The pin joins the draw handle of a wire rope grip to the arm of its cam, and carries the whole pull of the hoist.

Heights are from the handle's face, on which the arm lies.

- Handle: a socket 17 mm in diameter and 12 mm deep, then a 13 mm hole through a floor 4 mm thick. The pin is fast in the handle.
- Cam arm: 17.5 mm thick with a 17 mm bore. It turns on the pin as the jaw opens and closes, and needs about 0.3 mm of end play.
- Latch: a 3 mm plate that swings by hand above the arm, its underside 22.55 mm up. When open it stops against the side of the pin's head.
- Load: about 36 kN across the pin, spread over the arm's thickness, so centred about 8.75 mm up. Nothing supports the pin beyond the arm.
- Up to 10,000 pulls, outdoors, with occasional oil.
- It is fitted from the arm's side and must not work loose or be lost.
- Quantity: 6,000 a year. A part may be hardened only once in our works.

The pin is a cantilever: 36 kN at 8.75 mm is 315 N m. A 16.85 mm journal has a modulus of 470 mm³, so it sees 670 MPa at the handle's face. That calls for hard alloy steel, yet the tail must stay soft enough to rivet.

I turn it from 42CrMo4 bar that comes tempered to about 30 HRC, and harden only the journal, by induction, to 45 HRC. That is the one hardening allowed.

The journal is 29.8 mm long: 12 mm in the socket, 17.5 mm in the arm and 0.3 mm of end play. It goes right down to the socket's floor, because the 13 mm tail would see 1,460 MPa if the step lay at the handle's face. Play in the bores is 0.15 mm, and a small chamfer leads the journal in.

A 19 mm head keeps the arm on. It is 6.5 mm high, so its top is 24.3 mm up. Below the 0.8 mm chamfer its side still reaches 0.95 mm above the latch's underside, and can stop the latch. The tail is upset behind the floor to 17 mm. The pin is zinc plated and baked against hydrogen, and the upset end is painted with zinc.

The part in CadQuery (millimetres):

```python
"""Handle pin."""

import cadquery as cq

ARM_HEAD_D = 19
ARM_HEAD_H = 6.5
HEAD_CHAMFER = 0.8
RIVET_H = 3
ARM_BORE, ARM_SOCKET, ARM_TAIL, ARM_RIVET_D = 17, 12, 13, 17  # the journal runs on into a socket in the handle, past the shear plane
ARM_PLAY = 0.15
END_PLAY = 0.3
LEAD_IN = 0.3
CAM_T = 19
ARM_FACE = 8
HANDLE_SEAT = 8
HANDLE_BACK = 8


def shoulder_rivet(head_d, head_h, journal_d, journal_l, tail_d, grip, rivet_d):
    """Origin on the shoulder, the head up; drawn with its tail upset."""
    journal = cq.Workplane("XY").circle(journal_d / 2).extrude(journal_l).edges("<Z").chamfer(LEAD_IN)
    tail = cq.Workplane("XY").circle(tail_d / 2).extrude(-grip)
    head = (
        cq.Workplane("XY", origin=(0, 0, journal_l))
        .circle(head_d / 2)
        .extrude(head_h)
        .edges(">Z")
        .chamfer(HEAD_CHAMFER)
    )
    rivet = (
        cq.Workplane("XY", origin=(0, 0, -grip))
        .circle(rivet_d / 2)
        .extrude(-RIVET_H)
        .edges("<Z")
        .fillet(RIVET_H / 2)
    )
    return journal.union(tail).union(head).union(rivet)


HANDLE_PIN = ARM_HEAD_D, ARM_HEAD_H, ARM_BORE - ARM_PLAY, ARM_SOCKET + CAM_T / 2 + ARM_FACE + END_PLAY, ARM_TAIL, HANDLE_SEAT + HANDLE_BACK - ARM_SOCKET, ARM_RIVET_D

result = shoulder_rivet(*HANDLE_PIN)
```
